- Needed: 60,000 a year, one in each pool-cleaning robot.
- Job: buoyancy high up in the robot, so that it rights itself under water. About 2 N of lift, with its centre at least 5 mm toward the right, where a heavy motor lies.
- Datum: centre of a flat tray floor, on which the piece lies. The tray is 99.5 mm fore and aft and 187.5 mm across.
- Above it: a domed lid, whose underside is 28.5 mm over the datum. It falls to about 21.6 mm at 72 mm to either side, and along the middle it runs from 30 mm at the front to 25.8 mm at the rear.
- Four screw bosses, 7.2 mm across, join lid and tray at 32 mm fore and aft and 78 mm to each side.
- The room floods. Water to 35 °C, 5 m deep.
- Lid and tray are screwed together round it.

Lift comes from volume, and it must not soak away, so I use closed-cell foam, pressed in a mould. That also forms the domed top directly.

The block is 98 x 144 mm at its base, which keeps it clear of the screw bosses. Its top follows the lid with 0.2 mm to spare, so tray and lid hold it and it needs no fixing.

A full block would lift more than asked, and evenly. Two windows turn it into a frame: 64 x 54 mm on the left and 64 x 36 mm on the right. The left rail is then 12 mm wide and the right one 30 mm. About 0.21 litres of foam remain, which gives 2 N near the surface, centred between 6 and 7 mm to the right. At 5 m the water presses with 0.5 bar, which could squeeze up to a third of the volume out of a soft foam. So it must be a stiff polyethylene foam of about 60 kg/m³ that loses no more than 5% of its volume at 0.5 bar and 35 °C. That leaves 0.20 litres, or 2.0 N less 0.1 N for the foam's own weight: 1.9 N. A sample has yet to show this under pressure. The windows and the outside have 2 degrees of draft, and the top edge is rounded by 3 mm.

CAD program (build123d, mm):

```python
"""Lid float."""

import functools
import math
from build123d import *

DRAFT = 0.6  # degrees, where a call gives no other; this part's walls have 2
WALL = 2.5
INTAKE_X = 195
CROWN_X, CROWN_Z, CROWN_ACROSS_R, CROWN_ALONG_R = 110, 243, 380, 2000
BASKET_TOP = 208
LINER_FLOOR = BASKET_TOP + 2.2
COLLAR_L = 106


def level(z):
    return Plane.XY.offset(z)


def slab(length, width, radius, root, tip, *places, draft=DRAFT, mode=Mode.ADD):
    """A rounded block that narrows by the draft from its root to its tip."""
    less = abs(tip - root) * math.tan(math.radians(draft))
    with BuildPart() as body:
        for z, inset in ((root, 0), (tip, less)):
            with BuildSketch(level(z)):
                if radius:
                    RectangleRounded(length - 2 * inset, width - 2 * inset, max(radius - inset, 0.2))
                else:
                    Rectangle(length - 2 * inset, width - 2 * inset)
        loft(ruled=True)
    if mode == Mode.PRIVATE:
        return [Location(p) * body.part for p in places] if places else body.part
    with Locations(*(places or [(0, 0)])):
        add(body.part, mode=mode)


@functools.cache
def crown(inset):
    """All that lies under the lid's crown, drawn in by inset."""
    axis = Axis((CROWN_X, 0, CROWN_Z - CROWN_ALONG_R), (0, 1, 0))
    with BuildPart() as body:
        with BuildSketch(Plane.YZ.offset(CROWN_X)):
            with Locations((0, CROWN_Z - CROWN_ACROSS_R)):
                Circle(CROWN_ACROSS_R - inset)
            with Locations((0, CROWN_Z - 20)):
                Rectangle(270, 60, mode=Mode.INTERSECT)
        revolve(axis=axis, revolution_arc=12)
    return body.part.rotate(axis, -6)


@functools.cache
def make_lid_float():
    """A frame that fits between tray and lid and rights the robot; its right rail, toward the heavy motor, is wider. The front is -x and the right is +y."""
    with BuildPart() as part:
        slab(COLLAR_L - 8, 144, 8, 0, CROWN_Z - LINER_FLOOR, draft=2)
        add(Pos(-INTAKE_X, 0, -LINER_FLOOR) * crown(WALL + 0.2), mode=Mode.INTERSECT)
        fillet(part.faces().sort_by(Axis.Z)[-1].edges(), 3)
        for width, y in ((54, -33), (36, 24)):
            slab(64, width, 8, CROWN_Z - LINER_FLOOR, 0, (0, y), draft=2, mode=Mode.SUBTRACT)
    return part.part


result = make_lid_float()
```
